Each arm of a spraying drone is a carbon tube, 30 mm outside and 28 mm inside. A landing leg is strapped to it, and in a hard landing the strap could crush the tube. Design a reinforcement for the inside. Datum: the arm's axis, where the leg's axis meets it.

- The leg's saddle bears on the tube's underside over 22 mm, centred on the datum. Its strap, 11 mm wide, goes over the top.
- Worst landing: the strap pushes down with 5.4 kN, and the saddle's outer edge pushes up with 6 kN about 12 mm away.
- A 3 mm locating pin comes up through a 3.1 mm hole in the tube's underside at the datum, and ends 13 mm below the axis.
- A wire loom in loose coils needs 20 mm of free bore and must not touch the pin.
- 1,600 a year.

The two forces lie so close together that they shear the tube more than they bend it. The bare wall has 91 mm² of section, and 6 kN would put a peak of 2 × 6000 / 91 = 132 MPa of shear into it, which I don't trust a rolled carbon tube to bear.

A 6061 ring with a 1.45 mm wall adds 120 mm². It is 36 mm long, so it runs 7 mm past the saddle at each end and the load doesn't step off at the saddle's edge. It is turned from tube to 27.9 mm, which leaves 0.1 mm on the diameter for adhesive, and anodised because it lies on carbon.

The bore is 25 mm, so the loom has room to spare. A 3.1 mm hole through the lower wall takes the pin, whose end stays 0.5 mm inside the wall. Both ends are chamfered, the outside for entry and the inside for the wires.

The part in FreeCAD (millimetres):

```python
"""Arm liner. Origin: where the leg's axis meets the arm's. It backs the carbon wall against saddle and strap, and keeps the saddle's pin off the loom."""

import FreeCAD as App
import Part
from FreeCAD import Vector

TUBE_D = 30
TUBE_WALL = 1
GLUE_GAP = 0.1                                  # on the diameter of every bonded tube seat
PEG_HOLE = 3.1
LINER_D, LINER_BORE, LINER_L = TUBE_D - 2 * TUBE_WALL - GLUE_GAP, 25, 36        # bonded in the arm above each saddle
X = Vector(1, 0, 0)
Z = Vector(0, 0, 1)


def drill(shape, at, way, d, depth):
    return shape.cut(Part.makeCylinder(d / 2, depth, at, way))


def turn(profile):
    """Revolves (radius, length) points about the X axis."""
    points = [Vector(length, radius, 0) for radius, length in profile]
    section = Part.Face(Part.makePolygon(points + points[:1]))
    return section.revolve(Vector(0, 0, 0), X, 360)


def lathe_section(outside, inside):
    """Closes a turned piece's outer and inner contours, which both run the same way."""
    return [*outside, *reversed(inside)]


LINER_OUTSIDE = [(LINER_D / 2 - 0.4, LINER_L / 2), (LINER_D / 2, LINER_L / 2 - 0.4), (LINER_D / 2, 0.4 - LINER_L / 2), (LINER_D / 2 - 0.4, -LINER_L / 2)]
LINER_INSIDE = [(LINER_BORE / 2 + 0.6, LINER_L / 2), (LINER_BORE / 2, LINER_L / 2 - 0.6), (LINER_BORE / 2, 0.6 - LINER_L / 2), (LINER_BORE / 2 + 0.6, -LINER_L / 2)]

liner = turn(lathe_section(LINER_OUTSIDE, LINER_INSIDE))
liner = drill(liner, Vector(0, 0, 0), -Z, PEG_HOLE, LINER_D)

result = liner
Part.show(result)
```
